This part goes in from the front of a guitar's headstock. It clamps the tuning peg to the wood and steadies the string post where it comes out. Positions are from the wood's back face.

- Wood: 13 to 16 mm thick, 10 mm hole.
- Peg's barrel in the hole: internal thread M8 x 0.75, from 1.2 mm to its mouth at 8.5 mm.
- At least 3 mm of thread engaged in the thickest wood, chamfers included, and no bottoming in the thinnest.
- A loose washer lies under the head: 0.8 mm thick, 8.2 mm bore, 14.5 mm across. This part must centre it.
- Post: 6.0 mm, turning by hand, pressing sideways with up to 220 N.
- Tightened with an ordinary spanner, to 2.5 N m at most.
- Visible, bright, handled with sweaty fingers.
- Yearly need: 300,000.

The wood's range settles the length. A 12 mm shank reaches to 4.8 mm in thick wood, 3.7 mm into the barrel's thread, chamfers included. In thin wood it reaches to 1.8 mm, 0.6 mm short of the thread's end. A shank 0.8 mm shorter would lose the 3 mm; one 0.7 mm longer would bottom.

I turn it from hexagon brass bar, 10 mm across flats for a common spanner, and chrome it. Brass is also a good bearing for the post. The bore is reamed to 6.1 mm, giving 0.1 mm of play.

Between that bore and the root of the M8 thread the wall is under 0.5 mm, which is why the tightening torque is limited. The head is 1.6 mm high with its corners chamfered at 30 degrees. The thread runs out short of the head, and the plain 8 mm shank there centres the washer.

The model, in CadQuery:

```python
"""Bushing. The head stands on z = 0. The thread runs out short of it, and the plain shank centres the face washer."""

from math import cos, radians, tan
import cadquery as cq

BUSH_THREAD = 8
BUSH_AF, BUSH_HEAD, BUSH_L, BUSH_BORE, BUSH_CHAMFER = 10, 1.6, 12, 6.1, 0.5

r, end = BUSH_THREAD / 2, BUSH_HEAD + BUSH_L
hexagon = cq.Workplane("XY").polygon(6, BUSH_AF / cos(radians(30))).extrude(end)
bushing = (
    cq.Workplane("XZ")
    .polyline([
        (BUSH_BORE / 2, 0), (BUSH_AF / 2, 0), (BUSH_AF / 2 + 1, tan(radians(30))), (BUSH_AF / 2 + 1, BUSH_HEAD),
        (r, BUSH_HEAD), (r, end - BUSH_CHAMFER), (r - BUSH_CHAMFER, end), (BUSH_BORE / 2, end),
    ])
    .close()
    .revolve(360, (0, 0, 0), (0, 1, 0))
    .intersect(hexagon)
)

result = bushing
```
